- Closes the top of a cast cable box on a welding robot. A fitter takes it off to reach the plugs inside.
- Datum: middle of the rim's straight front edge, x rearward.
- The rim is 124 mm wide with corners of 8 mm radius. Its back is an arc of 140 mm radius that ends at x = 96.
- Four M4 threads in the rim: x = 8, y = ±53 and x = 84, y = ±34.
- A 0.5 mm flat gasket lies between; it must stay pressed between screws up to 106 mm apart.
- The plugs inside end 5 mm below the rim.
- Welding dust and vibration; 300 a year.

With the plugs below the rim, a flat plate is enough: no rim to bend and no tool to pay for. It is cut by laser from 5052 aluminium sheet and powder coated.

The longest span between screws is 106 mm, and the gasket there is pressed only by the plate's own stiffness. At 3 mm it is eight times as stiff as at 1.5 mm, and stays light enough to lift off with one hand.

The outline repeats the rim, so no edge overhangs to catch a sleeve or a cable. The holes are 4.5 mm, which takes up the scatter between tapped casting and cut sheet.

A screw that clamps only 3 mm stretches little and can work loose in vibration. The lid's faces round the holes are therefore left flat and clear for lock washers under the heads.

The part in build123d (millimetres):

```python
"""Box lid. Its underside is z = 0. Here x points forward, and the middle of the rim's front edge is at x = -74: the brief's x is -74 - x."""

import math
from collections import namedtuple
from build123d import *

LEAD_IN = 0.5     # chamfer at seats and spigots
PITCH = {3: 0.5, 4: 0.7, 5: 0.8, 6: 1.0, 8: 1.25, 10: 1.5, 12: 1.75, 32: 1.5}
TAP_DRILL = {3: 2.5, 4: 3.3, 5: 4.2, 6: 5.0, 8: 6.8, 10: 8.5, 12: 10.2, 32: 30.5}
CLEAR = {3: 3.4, 4: 4.5, 5: 5.5, 6: 6.6, 8: 9, 10: 11, 12: 13.5}
ADD = Mode.ADD
CUT = Mode.SUBTRACT
APART = Mode.PRIVATE


def level(axis, at):
    return {"X": Plane.YZ.offset(at), "Y": Plane.XZ.offset(-at), "Z": Plane.XY.offset(at)}[axis]


def spot(axis, uv, at):
    return Vector({"X": (at, uv[0], uv[1]), "Y": (uv[0], at, uv[1]), "Z": (uv[0], uv[1], at)}[axis])


def way(axis, sign=1):
    return spot(axis, (0, 0), math.copysign(1, sign))


def polar(r, angle, centre=(0, 0)):
    return centre[0] + r * math.cos(math.radians(angle)), centre[1] + r * math.sin(math.radians(angle))


def tangents(circles):
    """The arcs (start, middle, end) of a band laid anticlockwise round circles (u, v, r); r < 0 is a hollow corner, 0 a sharp one."""
    normals = []
    for (u, v, r), (u2, v2, r2) in zip(circles, circles[1:] + circles[:1]):
        normals.append(math.degrees(math.atan2(v2 - v, u2 - u) - math.acos((r - r2) / math.hypot(u2 - u, v2 - v))))
    arcs = []
    for (u, v, r), a, b in zip(circles, normals[-1:] + normals, normals):
        sweep = (b - a) % 360 if r > 0 else -((a - b) % 360)
        arcs.append([polar(r, a + sweep * f, (u, v)) for f in (0, 0.5, 1)])
    return arcs


def outline(circles, grow=0):
    """The face inside that band."""
    if len(circles) == 1:
        return Face(Wire.make_circle(circles[0][2] + grow, Plane((*circles[0][:2], 0))))
    arcs, edges = tangents([(u, v, r + grow) for u, v, r in circles]), []
    for arc, after in zip(arcs, arcs[1:] + arcs[:1]):
        if math.dist(arc[0], arc[1]) > 1e-6:
            edges.append(Edge.make_three_point_arc(*arc))
        edges.append(Edge.make_line(arc[2], after[0]))
    return Face(Wire(edges))


def corners(points):
    """Circles for an anticlockwise polygon of (u, v) or (u, v, corner radius)."""
    out = []
    for a, p, b in zip(points[-1:] + points, points, points[1:] + points[:1]):
        r = p[2] if len(p) > 2 else 0
        back, on = ((Vector(*q[:2]) - Vector(*p[:2])).normalized() for q in (a, b))
        c = Vector(*p[:2]) + (back + on) * (r / abs(on.cross(back).Z) if r else 0)
        out.append((c.X, c.Y, math.copysign(r, on.cross(back).Z)))
    return out


def prism(axis, circles, a, b, mode=ADD, grow=0):
    """An outline extruded from level a to level b."""
    return extrude(level(axis, a) * outline(circles, grow), abs(b - a), dir=way(axis, b - a), mode=mode)


def turned(axis, profile, centre=(0, 0), mode=ADD):
    """A profile of (radius, level) or (radius, level, corner radius), revolved."""
    if sum(p[0] * q[1] - q[0] * p[1] for p, q in zip(profile, profile[1:] + profile[:1])) < 0:
        profile = profile[::-1]
    origin, out = spot(axis, centre, 0), spot(axis, (0, 1), 0)
    section = Plane(origin, out, out.cross(way(axis))) * outline(corners(profile))
    return revolve(section, Axis(origin, way(axis)), mode=mode)


TAP_RUN_OUT = 3   # pitches drilled past a blind thread
POINT = math.tan(math.radians(20))   # length of a 140 degree drill point, to its radius


def cutters(c):
    """What a cut takes away."""
    if c.kind in ("face", "pocket"):
        return [prism(c.axis, c.spots, c.top, c.end, APART).rotate(Axis.X, c.roll)]
    down, r = math.copysign(1, c.end - c.top), c.d / 2
    profile = [(0, c.top), (r, c.top), (r, c.end), (0, c.end)]
    if c.kind == "tap":
        core, floor = TAP_DRILL[c.d] / 2, c.end + down * TAP_RUN_OUT * PITCH[c.d]
        profile[3:] = [(core, c.end), (core, floor), (0, floor + down * core * POINT)]
    if c.kind == "ream":
        profile[2:] = [(r, c.end + down), (0, c.end + down * (1 + r * POINT))]
    if c.kind in ("seat", "ream"):
        profile[1:2] = [(r + LEAD_IN, c.top), (r, c.top + down * LEAD_IN)]
    tool = turned(c.axis, profile, mode=APART).solid()
    return [tool.moved(Rot(c.roll, 0, 0) * Pos(spot(c.axis, p, 0))) for p in c.spots]


def machine(cuts):
    """Faces and bores first, then the holes."""
    for holes in (False, True):
        tools = [tool for c in cuts if (c.kind not in ("face", "pocket", "bore", "seat")) == holes for tool in cutters(c)]
        if tools:
            add(tools, mode=CUT)


def disc(d, centre=(0, 0)):
    return [(*centre, d / 2)]


def mirrored(spots):
    return [(u, side * v) for u, v in spots for side in (1, -1)]


Flat = namedtuple("Flat", "thickness outline windows cuts", defaults=[()])


def holes(d, spots):
    return [disc(d, p) for p in spots]


SHEET = 3
BOX_HALF = 62
BOX_FRONT = -74
BOX_REAR = -170
BOX_LID_SPOTS = mirrored([(-82, 53), (-158, 34)])


def box_plan(half):
    """Circles for the rim's outline: a straight front, rounded corners and an arched back."""
    r, back = 8, 140
    front, side, rear = BOX_FRONT - r, half - r, BOX_REAR + back - math.sqrt((back - r + 0.5) ** 2 - (half - r) ** 2)
    return [(rear, -side, r), (front, -side, r), (front, side, r), (rear, side, r), (BOX_REAR + back, 0, back)]


BOX_LID = Flat(SHEET, box_plan(BOX_HALF), holes(CLEAR[4], BOX_LID_SPOTS))
piece = BOX_LID
edge = 0

with BuildPart() as p:
    with BuildSketch():
        add(outline(piece.outline))
        add([outline(w) for w in piece.windows], mode=CUT)
    extrude(amount=piece.thickness)
    if edge:
        fillet(p.faces().sort_by(Axis.Z)[-1].outer_wire().edges(), edge)
    machine(piece.cuts)

result = p.part
```
